On a gearbox's output shaft, a nut sets the preload of the bearings. There is no length left for a separate seal track, so the output seal runs on the nut as well. Heights count from the front bearing's outer face.

- Shaft: ground 30.01 seat to 4.5, with a lead-in at its end; M30 x 1 thread from 6 to 13; 28 mm shoulder ending at 13.5.
- Bearing 30 x 55: press only on the inner ring, 38 across; the outer ring stands still.
- O-ring 30 x 1.5 on the seat, to stop grease under the nut.
- Seal 55 x 70 x 8, from 1 to 9, slid on from the output end; housing bore 62 below it.
- At least 0.5 mm of adjustment; must not work loose.
- Tightened from the output end.
- 3,600 N axial peak; 1,000 rpm short-term.
- 2,000 a year.

A seal track has to run true, and a thread alone does not centre well. A plain 30.03 mm bore therefore guides the nut on the ground seat. It leaves 1 mm of travel before the thread meets the seat.

The nut is turned from 42CrMo4, with thread and bearing face in one chucking. The 55 mm rim is induction-hardened and ground with the centring bore. A 3.3 mm cone at its outer end leads the lip on.

Only a 37 mm foot touches the bearing; the rim stays 0.5 mm off the outer ring. Inside the foot, a 32.3 mm gland squeezes the O-ring by about 24%, and its flared mouth protects the ring during fitting.

Two M4 holes for locking screws slant in from the end face, so they do not cut the seal track. Two 4 mm holes in the same face take a pin spanner.

The model, in build123d:

```python
"""Locknut. Preloads the output shaft's bearings. Its plain bore centres it on the bearing's seat, and the output seal runs on its hardened rim."""

from build123d import *

SEAT_FIT = 0.01
GROUND_SLIP = 0.02
GAP = 0.5
FRONT_BORE = 30
NUT_D = 55
NUT_RAMP = (1.9, 3.3)
GLAND_DEPTH = 1.15
GLAND_W = 2
O_RING_RAMP = 0.4, 1.1  # lead-ins of 20 degrees for the nut's O-ring, to ISO 3601-2, edges polished round: depth and length
NUT_H = 13
NUT_FOOT_D = 37
NUT_ON_SEAT, NUT_TRAVEL = 4.5, 1  # how far the bearing's seat reaches into the nut, and the travel left before the thread meets it
NUT_BORE, NUT_THREAD_Z = FRONT_BORE + SEAT_FIT + GROUND_SLIP, NUT_ON_SEAT + NUT_TRAVEL
NUT_HOLES_R, SPANNER_D, SPANNER_DEPTH = 20, 4, 7
LOCK = 4
LOCK_Z = 7.5
LOCK_LEAN = 50
SPANNER_HOLES = PolarLocations(NUT_HOLES_R, 2, 90).locations
LOCK_AXES = [place * Location((0, 0, LOCK_Z), (0, LOCK_LEAN, 0)) for place in PolarLocations(FRONT_BORE / 2, 2).locations]


def round_step(d, z0, z1, mode=Mode.ADD):
    """A turned diameter between two heights."""
    with Locations((0, 0, (z0 + z1) / 2)):
        Cylinder(d / 2, z1 - z0, mode=mode)


def bore(d, z0, z1):
    round_step(d, z0, z1, Mode.SUBTRACT)


def ramp(d, z, way, depth, length):
    """Turns a cone on the rim of diameter d at height z; way is 1 on an upper end and -1 on a lower one."""
    r = d / 2
    with BuildSketch(Plane.XZ, mode=Mode.PRIVATE) as corner:
        Polygon((r - depth, z), (r + depth, z - 2 * way * length), (r + depth, z), align=None)
    revolve(corner.sketch, Axis.Z, mode=Mode.SUBTRACT)


gland_r, (flare, flare_l) = FRONT_BORE / 2 + GLAND_DEPTH, O_RING_RAMP
with BuildPart() as nut:
    round_step(NUT_FOOT_D, 0, GAP)
    round_step(NUT_D, GAP, NUT_H)
    ramp(NUT_D, NUT_H, 1, *NUT_RAMP)
    bore(2 * gland_r, 0, GLAND_W)
    Cone(gland_r + flare, gland_r, flare_l, align=(Align.CENTER, Align.CENTER, Align.MIN), mode=Mode.SUBTRACT)
    bore(NUT_BORE, GLAND_W, NUT_THREAD_Z)
    bore(FRONT_BORE, NUT_THREAD_Z, NUT_H)
    with Locations(SPANNER_HOLES):
        bore(SPANNER_D, NUT_H - SPANNER_DEPTH, NUT_H)
    with Locations(LOCK_AXES):
        Hole(LOCK / 2)

result = nut.part
```
